Design the door behind a patrol robot's battery. It also presents the charging contacts to the dock. Heights are from the floor, distances from the robot's vertical axis.

- The skirt is a cone, radius 254 mm at 32 mm height and 264 at 152, with a 3.6 mm wall and its lower edge rounded to 7 mm. Its notch is 102 mm wide and open upward from 39 mm. M4 inserts sit 14° either side of the rear, at 54 and 130 mm.
- The robot's body, 270 mm in radius, laps over the skirt's top down to 146 mm. The door must come off below it.
- Two copper contacts, 70 x 20 x 5 mm, lie one above the other at 48 mm pitch, centred at 94 mm. Each is bolted through a brass spacer, 8 mm in diameter and 10 long, to a cable terminal. They carry 29.4 V, 5 A.
- A 20 mm sonar sits between them, with a 10 mm receiver 22 mm to each side.
- The battery's rear face is at 190 mm. A 6 mm foam pad, 60 x 14 mm, centred at 55 mm height, must press on it, squeezed to 4.5 mm. The battery pushes back with about 6 N.

Indoor use, damp air; 40 a year.

The block must insulate, follow a cone and hold many small seats. Sintered PA12 does all of that in one piece without a tool.

A flange 144 mm wide and about 4 mm thick lies on the skirt with 0.1 mm of play and takes the four screws. A spigot 101 mm wide fills the notch with 0.5 mm each side, so the door finds its place before it is screwed.

The contact face is a raised pad, 82 x 80 mm and 9 mm thick. Its pockets are 2.65 mm deep, so the contacts stand 2.35 mm proud for the dock's pins. The spacers pass through 8.2 mm holes. Contact, spacer and terminal are thus clamped metal to metal, and creep in the nylon cannot loosen the joint. A flat behind the pad gives the terminals room.

A stalk of 60 x 14 mm reaches in to 194.5 mm from the axis, which leaves the foam its 4.5 mm.

The model, in build123d:

```python
"""Contact block. The battery's door: it carries the charging contacts, and its stalk presses the battery home."""

import math
from build123d import *

SIDES = (1, -1)
CLEAR = {2: 2.4, 2.5: 2.9, 3: 3.4, 4: 4.5, 5: 5.5, 6: 6.6, 8: 9}  # clearance holes
WALL = 3.6
GLUE = 0.1
WAIST_Z = 146  # the body's lower edge
WAIST_R = 270
PLATE_Z = 20
PLATE_T = 12
FLOOR = PLATE_Z + PLATE_T
SKIRT_R, SKIRT_TOP_R, SKIRT_TOP, SKIRT_EDGE = 254, 264, 152, 7  # the body laps over its rim with 2.4 of play
SKIRT_LEAN = math.degrees(math.atan2(SKIRT_TOP_R - SKIRT_R, SKIRT_TOP - FLOOR))
CONTACT_Z = 94
CONTACT_PITCH = 48
CONTACT_L = 70
CONTACT_W = 20
CONTACT_BLOCK = 9
SPACER_L = 10
SPACER_HOLE = 8.2
TAG_LIFT = 0.05
CONTACT_SUNK = CONTACT_BLOCK + WALL + TAG_LIFT - SPACER_L  # contact, spacer and terminal are clamped metal to metal
BAY_W, BAY_Z, BAY_R, BAY_PLAY = 102, 39, 5, 0.5  # the battery's way out, a notch in the skirt that the contact block closes
LAP_W, LAP_Z, LAP_T, LAP_PLAY, LAP_SCREW_TURN, LAP_SCREW_Z = 144, (34, WAIST_Z - 2), 4, 0.1, 14, (54, 130)  # the block's flange
RECEIVER_X = 22
RECEIVER_D = 10
SONAR_D = 20
BATTERY = (96, 290, 78)
BATTERY_Y = 45
BATTERY_FRONT, BATTERY_REAR = (BATTERY_Y + side * BATTERY[1] / 2 for side in (-1, 1))
TRAY_T = 8
BATTERY_Z = FLOOR + TRAY_T
PAD, PAD_T, PAD_Z = (60, 14), 6, BATTERY_Z + 15
BATTERY_PLAY = 0.75 * PAD_T  # the foam pad between stalk and battery, squeezed by a quarter
PAD_SEAT = BATTERY_REAR + BATTERY_PLAY


def skirt_form(inset=0.0, top=SKIRT_TOP):
    lean = (SKIRT_TOP_R - SKIRT_R) / (SKIRT_TOP - FLOOR)
    with BuildPart() as tub:
        with BuildSketch(Plane.XZ) as half:
            Polygon((0, FLOOR + inset), *[(SKIRT_R + lean * (z - FLOOR) - inset * math.hypot(1, lean), z) for z in (FLOOR + inset, top)], (0, top), align=None)
            fillet(half.vertices().group_by(Axis.Y)[0].sort_by(Axis.X)[-1], SKIRT_EDGE - inset)
        revolve(axis=Axis.Z)
    return tub.part


def on_skirt(z, turn=0):
    """A place on the skirt's skin, facing out; turn counts from the rear."""
    return Rot(0, 0, turn) * Location((0, SKIRT_R + (z - FLOOR) * math.tan(math.radians(SKIRT_LEAN)), z), (-90 - SKIRT_LEAN, 0, 0))


def bay_prism(w, low, top, r):
    """An outline about the battery's opening, drawn out through the skirt's rear."""
    with BuildPart() as prism:
        with BuildSketch(Plane.XZ.offset(-PAD_SEAT)), Locations((0, (low + top) / 2)):
            RectangleRounded(w, top - low, r)
        extrude(amount=PAD_SEAT - WAIST_R - LAP_T)
    return prism.part


CONTACT_AT = on_skirt(CONTACT_Z)
LAP_SCREWS = [on_skirt(z, side * LAP_SCREW_TURN) for side in SIDES for z in LAP_SCREW_Z]
RECEIVERS = [CONTACT_AT * Pos(side * RECEIVER_X, 0, CONTACT_BLOCK) for side in SIDES]
MIDDLE_SONAR = CONTACT_AT * Pos(0, 0, CONTACT_BLOCK)
CONTACT_ROWS = [CONTACT_AT * Pos(0, side * CONTACT_PITCH / 2) for side in SIDES]

with BuildPart() as block:
    with BuildSketch(Plane(CONTACT_AT).offset(CONTACT_BLOCK)):
        RectangleRounded(CONTACT_L + 12, CONTACT_PITCH + CONTACT_W + 12, 8)
    extrude(amount=-CONTACT_BLOCK)
    fillet(block.faces().sort_by(Axis.Y)[-1].edges(), 2)
    add((skirt_form(-LAP_T) & bay_prism(LAP_W, *LAP_Z, 2 * BAY_R)) - skirt_form(-LAP_PLAY))
    add((skirt_form(-1) & bay_prism(BAY_W - 2 * BAY_PLAY, BAY_Z + BAY_PLAY, LAP_Z[1] - BAY_R, BAY_R)) - skirt_form(WALL))  # spigot
    with BuildSketch(Plane(CONTACT_AT).offset(-WALL)):  # a flat for the terminals
        RectangleRounded(CONTACT_L, CONTACT_PITCH + 16, 4)
    extrude(amount=-WALL, mode=Mode.SUBTRACT)
    with BuildSketch(Plane.XZ.offset(-PAD_SEAT)), Locations((0, PAD_Z)):
        RectangleRounded(*PAD, 2)
    extrude(amount=PAD_SEAT - SKIRT_R)
    with Locations(*LAP_SCREWS):
        Cylinder(CLEAR[4] / 2, 4 * LAP_T, mode=Mode.SUBTRACT)
    with Locations(*RECEIVERS):
        Cylinder(RECEIVER_D / 2 + GLUE, 4 * CONTACT_BLOCK, mode=Mode.SUBTRACT)
    with Locations(MIDDLE_SONAR):
        Cylinder(SONAR_D / 2 + GLUE, 4 * CONTACT_BLOCK, mode=Mode.SUBTRACT)
    for row in CONTACT_ROWS:
        with BuildSketch(Plane(row).offset(CONTACT_BLOCK)):
            RectangleRounded(CONTACT_L + 0.6, CONTACT_W + 0.6, 4.3)
        extrude(amount=-CONTACT_SUNK, mode=Mode.SUBTRACT)
    with Locations(*CONTACT_ROWS):
        Cylinder(SPACER_HOLE / 2, 4 * CONTACT_BLOCK, mode=Mode.SUBTRACT)

result = block.part
```
